- Target for a magnetic pickup that tells a motor's drive the shaft's angle: 256 signal periods a turn.
- The pickup reads magnetic teeth of module 0.4. Its face stands at radius 51.75 and wants a gap of 0.15.
- Along the axis, from the shaft's shoulder: the pickup covers -2 to 10.
- Shaft: ground seat of 45.05, 11 long, against a shoulder of 50.
- Turns at up to 4,500 rpm, both ways, dry, under a cover.
- Has to come off for a change of the rear bearing, and go back on unharmed.

With a gap of only 0.15, runout is what spoils the signal. So the ring is turned from C45, its bore is ground, and the teeth are hobbed on that bore. Carbon steel is magnetic, as the pickup needs.

256 teeth of module 0.4 make a pitch circle of 102.4 and an outside of 103.2, which leaves the gap exactly. The ring is 10 wide, so the pickup sees teeth over all of that width and the shaft still stands 1 mm proud for a puller to press on.

The bore is 45, for a shrink fit of 0.05. It needs no key, since the ring drives nothing. Claws on the rim would crush such fine teeth. Two M5 threads go right through the web on radius 35, well away from bore and teeth, and take the puller's rods. Cold, the fit presses with some 94 MPa on 9 mm of seat, and at a friction of 0.15 it takes 18 kN to shift. That is 9 kN a rod, and an M5 of class 8.8 is good for only 8.2. So the rods must be of class 12.9, good for 13.8, and the ring is first warmed quickly to 120 K above the shaft. That opens the bore by 0.06, so that it comes off without scoring the seat.

The part in FreeCAD (millimetres):

```python
"""Sensor ring."""

import math
import FreeCAD as App
import Part
from FreeCAD import Vector

CHAMFER = 0.5
TEETH = 256
MODULE = 0.4
RING_BORE = 45
RING_WIDTH = 10
RING_PULL_R, RING_PULL_THREAD = 35, 5


def polar(radius, angle):
    return Vector(radius * math.cos(math.radians(angle)), radius * math.sin(math.radians(angle)), 0)


RING_PULLS = [Vector(side * RING_PULL_R, 0, 0) for side in (-1, 1)]

pitch_r, quarter = MODULE * TEETH / 2, math.pi * MODULE / 4
flank = [(pitch_r + h, math.degrees((quarter - h * math.tan(math.radians(20))) / pitch_r)) for h in (-1.25 * MODULE, MODULE)]
tooth = [*[(r, -a) for r, a in flank], *flank[::-1]]
points = [polar(r, a + 360 * k / TEETH) for k in range(TEETH) for r, a in tooth]
part = Part.Face(Part.makePolygon(points + points[:1])).extrude(Vector(0, 0, RING_WIDTH))
part = part.cut(Part.makeCylinder(RING_BORE / 2, RING_WIDTH))
part = part.makeChamfer(CHAMFER, [e for e in part.Edges if isinstance(e.Curve, Part.Circle)])
# Threads for a puller
part = part.cut([Part.makeCylinder(RING_PULL_THREAD / 2, RING_WIDTH, p) for p in RING_PULLS])

result = part
Part.show(result)
```
